In a robot's forearm joint this piece passes up to 43 N m from a drive shaft to a hub and clamps the inner ring of the joint's bearing (bore 60 mm, width 13 mm) between itself and that hub. With the bearing's rear face as datum, the hub fills the bore from the front to within 3.9 mm of that face, and has a 29 mm hole in its middle and M5 screw holes on a 22 mm radius at 0°, ±48° and opposite; the shaft, 28 mm thick, begins 10 mm behind the face with a pilot of 11 mm, 4 mm long, and six M5 threads on a 19 mm circle. A 9 mm cable bundle in a bush for a 12 mm hole must pass at 90° on the 22 mm radius, laid in with its larger plugs already on, all inside a fixed liner of 76 mm bore; 1,200 a year.

Everything centres on one axis, and threads and clamped faces carry the load, so the disc is turned from C45 bar, with spigot and bore in one holding.

A spigot of 59.98 mm enters the bearing by 3.5 mm. That leaves 0.4 mm to the hub, so the M5 screws squeeze the bearing ring and never bottom on the hub. The flange behind it is 68 mm across and 10 mm thick, 4 mm clear of the liner.

The shaft's pilot sits in an 11 mm bore. Six M5 at 8 kN pass 6 × 8,000 × 0.15 × 0.0095 = 68 N m by friction, above the 43 asked. Their heads sit in a 29 mm recess in the spigot and reach 1.1 mm into the hub's hole. The hub's screws have threads through the full 13.5 mm.

The cable's 12 mm hole opens to the rim through a 6 mm slot, so the leads are laid in one by one and no plug has to pass.

The part in build123d (millimetres):

```python
"""R disc. The joint's axis is z; the bearing's rear face lies at z = -123, the hub toward -z and the shaft toward +z."""

import math
from collections import namedtuple
from build123d import *

UP = (Align.CENTER, Align.CENTER, Align.MIN)
DOWN = (Align.CENTER, Align.CENTER, Align.MAX)
WAY = {"+X": (1, 0, 0), "-X": (-1, 0, 0), "+Y": (0, 1, 0), "-Y": (0, -1, 0), "+Z": (0, 0, 1), "-Z": (0, 0, -1)}
SLIP_FIT = 0.02
Holes = namedtuple("Holes", "side level at d depth tapped recess frame slots", defaults=(False, None, Location(), 0))
Turned = namedtuple("Turned", "start outer inner edge", defaults=((), 0.5))


def polar(radius, angle, centre=(0, 0)):
    return centre[0] + radius * math.cos(math.radians(angle)), centre[1] + radius * math.sin(math.radians(angle))


def ring(diameter, count, start=0, centre=(0, 0)):
    return [polar(diameter / 2, start + 360 * k / count, centre) for k in range(count)]


SLOT_PLAY = 2  # a dowel's slot is this much longer than wide
CLEARANCE = {3: 3.4, 4: 4.5, 5: 5.5, 6: 6.6, 8: 9, 10: 11, 16: 18}
R_BEARING, R_BEARING_Y = (60, 90, 13), -136
WAVE_BORE = 11
WAVE_BOSS_PCD = 19
CUP_SCREW = 5  # six, at 8 kN each, pass 68 N m
R_DISC_Y = R_BEARING_Y + R_BEARING[2]
R_LEAD_R, R_LEAD_D, R_LEAD_SLOT = 22, 12, 6  # the wrist harness is laid into the disc through a slot, and its plugs pass the middle of the hub
R_DISC_SPIGOT = 3.5
R_HEADS_D = 29
R_DISC_SCREWS = [polar(22, a + b) for a in (0, 180) for b in (-48, 0, 48)]
R_DISC = Turned(R_DISC_Y - R_DISC_SPIGOT, [(R_BEARING[0] - SLIP_FIT, R_DISC_Y), (68, R_DISC_Y + 10)], [(R_HEADS_D, R_DISC_Y), (WAVE_BORE, R_DISC_Y + 10)])
R_DISC_HOLES = dict(
    hub=Holes("-Z", R_DISC.start, R_DISC_SCREWS, 5, R_DISC_SPIGOT + 10, True),
    shaft=Holes("-Z", R_DISC_Y, ring(WAVE_BOSS_PCD, 6), CLEARANCE[CUP_SCREW], 10),
    lead=Holes("-Z", R_DISC.start, [(0, R_LEAD_R)], R_LEAD_D, R_DISC_SPIGOT + 10))


def places(holes, lift=0):
    """The mouth of each hole, lifted off its face, with z pointing out."""
    out, k = Vector(WAY[holes.side]), "XYZ".index(holes.side[1])
    return [holes.frame * Plane(Vector(*p[:k], holes.level, *p[k:]) + out * lift, z_dir=out).location for p in holes.at]


def dowel_slots(pair):
    mouths = [place.position for place in places(pair)]
    with BuildSketch(mode=Mode.PRIVATE) as slot:
        SlotCenterToCenter(SLOT_PLAY, pair.d)
    for mouth in mouths[:pair.slots]:
        extrude(Plane(mouth, x_dir=mouths[1] - mouths[0], z_dir=WAY[pair.side]) * slot.sketch, -pair.depth, mode=Mode.SUBTRACT)


def drill(*sets):
    for pair in (holes for holes in sets if holes.slots):
        dowel_slots(pair)
    for holes in (holes for holes in sets if holes.at[holes.slots:]):
        with Locations(*places(holes)[holes.slots:]):
            if holes.recess:
                Cylinder(holes.recess[0] / 2, holes.recess[1], align=UP, mode=Mode.SUBTRACT)
            Cylinder(holes.d / 2, holes.depth, align=DOWN, mode=Mode.SUBTRACT)


def outline(points, plane=Plane.XY):
    """A closed sketch through points; a third number rounds that corner."""
    with BuildSketch(mode=Mode.PRIVATE) as sketch:
        with BuildLine():
            Polyline(*[p[:2] for p in points], close=True)
        make_face()
        for x, y, radius in (p for p in points if len(p) > 2):
            fillet(sketch.vertices().sort_by_distance((x, y, 0))[0], radius)
    face = sketch.sketch.face()
    return plane * (face if face.normal_at().Z > 0 else -face)


def about_x(y, z):
    """The plane of a (radius, x) profile, and the axis that it is revolved about."""
    return Plane((0, y, z), x_dir=(0, 0, -1), z_dir=(0, -1, 0)), Axis((0, y, z), (1, 0, 0))


def spin(points, centre=None, mode=Mode.ADD):
    plane, axis = about_x(*centre) if centre else (Plane.XZ, Axis.Z)
    return revolve(outline(points, plane), axis, mode=mode)


def half_section(piece):
    """The (radius, z) outline of a turned piece, with a chamfer on each outside corner."""
    def stairs(steps):
        return [(d / 2, z) for (d, end), begin in zip(steps, [piece.start, *(s[1] for s in steps)]) for z in (begin, end)]
    loop = stairs(piece.outer) + stairs(piece.inner or [(0, piece.outer[-1][1])])[::-1]
    points = []
    for before, here, after in zip(loop[-1:] + loop, loop, loop[1:] + loop[:1]):
        come, go = Vector(here) - Vector(before), Vector(after) - Vector(here)
        if here[0] and come.cross(go).Z > 0:
            points += [tuple(Vector(here) - come.normalized() * piece.edge)[:2], tuple(Vector(here) + go.normalized() * piece.edge)[:2]]
        else:
            points.append(here)
    return points


def turned(piece, *holes):
    with BuildPart() as part:
        spin(half_section(piece))
        drill(*holes)
    return part.part


def lead_slot(hole, start):
    with Locations((0, start, hole.level)):
        Box(R_LEAD_SLOT, R_LEAD_R, hole.depth, align=(Align.CENTER, Align.MIN, Align.MIN), mode=Mode.SUBTRACT)


with BuildPart() as disc:
    add(turned(R_DISC, *R_DISC_HOLES.values()))
    lead_slot(R_DISC_HOLES["lead"], R_LEAD_R)

result = disc.part
```
